This panel closes the front and right side of a laboratory trolley's cabinet; 200 are needed a year. Measure x from its seam with the column panel at the left, y back from the front plane and z up from the cabinet floor.

- Stands between floor and top plates 563.7 mm apart, and joins both. The floor's front right corner has a radius of 11.2 mm.
- The column panel ends at x = 0 in a flange turned 15 mm inward.
- Right outer face at x = 722; the back panel's outer face is at y = 395.
- A printer bay opens at x 159 to 584, up to z 321, with 30 mm upper corners. Its sheet liner butts on the panel's back, flush with the opening.
- A drawer, 475 mm wide over its slides and centred at x 373.5, passes at z 428 to 466.
- Snap-in switch, cut-out 22.2 wide x 30.2 high, at x 42, z 482; panel 0.8 to 3 mm.
- A desk rib, 1.9 thick and 36 deep under the top, passes the front from x 682.
- In the side: a 25 mm hole at y 28, z 547, and four M4 screws at y 107 and 347, z 394 and 490.
- Hands reach through the openings; surfaces are wiped daily.

Front and side are one sheet, so the visible corner has no seam. The sheet is 1.21 mm DC01 steel, within the switch's range, laser cut with all its openings. The corner is bent to 10 mm inside on a press brake, with a radius punch, which gives the floor's 11.2 mm outside. At the left a 15 mm return flange meets the column's flange, so the two can be welded from inside.

Eight tabs, 20 mm wide, stand on the upper and lower edges, two per face on each edge. They locate the panel in floor and top for welding without a jig.

The drawer slot is 477 x 56 mm: 1 mm free at each side of the slides, and about 7 below and 11 above. For the rib there is a notch 2.5 mm wide, open at the top, so the top plate can come down with its rib already on. The notch is 37 mm deep, which leaves 1 mm below the rib: at 36 mm, like the rib, it would leave no play, and a rib slightly too deep would hold the top off the wall.

The front edges round the printer bay and drawer slot, and the outer edge down the rear corner, are ground to a 0.3 mm chamfer, because hands meet them. The liner covers the bay's rear edges, but those of the drawer slot stay bare, and if sharp could cut a hand that is drawn back through it. They get the same 0.3 mm chamfer before the panel is welded in. Powder coat follows welding.

The model, in CadQuery:

```python
"""Cabinet front. The front to the right of the column, and the right wall.
x runs from the desk's left end, so the seam with the column panel is at x = 468; y and z are the brief's.
FLOOR_Z, DESK_TOP, TOP_Z and the height in USB_AT count from the ground."""

import cadquery as cq

SKIN_T = 1.21
PLATE_T = 1.9
BEND_R, SEAM_GAP = 1.5, 0.3
EDGE_BREAK = 0.3  # chamfer on the cut edges that a hand meets
CLEAR = {3: 3.4, 4: 4.5, 5: 5.5, 6: 6.6}
FLOOR_Z = 182
NOSE_X = 278  # axis of the round column
SKIN_WALL = 3.4
DESK_TOP = 756
WORKTOP_T = 3
GLUE_LINE = 1
TOP_Z = DESK_TOP - WORKTOP_T - SKIN_WALL - 2 * GLUE_LINE
CABINET_X, CABINET_D, CABINET_R, WALL_H = (14, 1190), 395, 10, TOP_Z - PLATE_T - FLOOR_Z
TAB = (20, 1.5)
TAB_Y = (150, 330)
RETURN = 15
COLUMN_HALF = 190
BAY_X, BAY_H, BAY_R = (627, 1052), 321, 30
SLOT_X, SLOT_Z = (603, 1080), (421, 477)
SWITCH_AT, SWITCH_CUT = (510, 482), (22.2, 30.2)
DUCT_Y = (107, 347)
DUCT_Z = 442
DUCT_ROWS = 96
DUCT_SCREWS = [(y, side * DUCT_ROWS / 2) for y in DUCT_Y for side in (-1, 1)]
RIB_H, RIB_PLAY = 36, 1  # the play is below the rib, in its notch
LOBE_RIB = (1150, -100)
DRAWER_X = sum(SLOT_X) / 2
USB_AT = (28, 729)
USB_WAY = 25


def block(x, y, z):
    return cq.Workplane("XY").box(x[1] - x[0], y[1] - y[0], z[1] - z[0], centered=False).translate((x[0], y[0], z[0]))


left, right = NOSE_X + COLUMN_HALF, CABINET_X[1]
seam_r, corner_r = BEND_R + SKIN_T, CABINET_R + SKIN_T  # outside radii of the bends

wall = (
    cq.Workplane("XY")
    .moveTo(left, RETURN)
    .lineTo(left, seam_r)
    .tangentArcPoint((left + seam_r, 0), relative=False)
    .lineTo(right - corner_r, 0)
    .tangentArcPoint((right, corner_r), relative=False)
    .lineTo(right, CABINET_D)
    .lineTo(right - SKIN_T, CABINET_D)
    .lineTo(right - SKIN_T, corner_r)
    .tangentArcPoint((right - corner_r, SKIN_T), relative=False)
    .lineTo(left + seam_r, SKIN_T)
    .tangentArcPoint((left + SKIN_T, seam_r), relative=False)
    .lineTo(left + SKIN_T, RETURN)
    .close()
    .extrude(WALL_H)
)

# Tabs below and above the wall
levels = (-TAB[1], WALL_H)
front_tabs = (
    cq.Workplane("XY")
    .pushPoints([(x, SKIN_T / 2, z) for x in (560, 1110) for z in levels])
    .box(TAB[0], SKIN_T, TAB[1], centered=(True, True, False))
)
side_tabs = (
    cq.Workplane("XY")
    .pushPoints([(right - SKIN_T / 2, y, z) for y in TAB_Y for z in levels])
    .box(SKIN_T, TAB[0], TAB[1], centered=(True, True, False))
)
wall = wall.union(front_tabs).union(side_tabs)

bay = block(BAY_X, (0, SKIN_T), (-2 * BAY_R, BAY_H)).edges("|Y and >Z").fillet(BAY_R)
slot = block(SLOT_X, (0, SKIN_T), SLOT_Z).edges("|Y").fillet(2)
wall = wall.cut(bay).cut(slot)

# round the printer bay, round the drawer's slot on both faces, and down the rear corner
mouths = cq.selectors.BoxSelector((SLOT_X[0] - 1, -0.1, 1), (SLOT_X[1] + 1, 0.1, SLOT_Z[1] + 1))
slot_back = cq.selectors.BoxSelector(
    (SLOT_X[0] - 1, SKIN_T - 0.1, SLOT_Z[0] - 1), (SLOT_X[1] + 1, SKIN_T + 0.1, SLOT_Z[1] + 1)
)
rear_corner = cq.selectors.NearestToPointSelector((right, CABINET_D, WALL_H / 2))
wall = wall.edges(mouths + slot_back + rear_corner).chamfer(EDGE_BREAK)

switch = cq.Workplane("XY").box(SWITCH_CUT[0], 4 * SKIN_T, SWITCH_CUT[1]).translate((SWITCH_AT[0], 0, SWITCH_AT[1]))
side = cq.Workplane("YZ", origin=(right - SKIN_T, 0, 0))
duct_holes = side.pushPoints([(y, DUCT_Z + z) for y, z in DUCT_SCREWS]).circle(CLEAR[4] / 2).extrude(SKIN_T)
usb_hole = side.center(USB_AT[0], USB_AT[1] - FLOOR_Z).circle(USB_WAY / 2).extrude(SKIN_T)
rib_notch = block(
    (LOBE_RIB[0] - SEAM_GAP, LOBE_RIB[0] + PLATE_T + SEAM_GAP), (0, SKIN_T), (WALL_H - RIB_H - RIB_PLAY, WALL_H)
)  # the desk rib passes here

result = wall.cut(switch).cut(duct_holes).cut(usb_hole).cut(rib_notch)
```
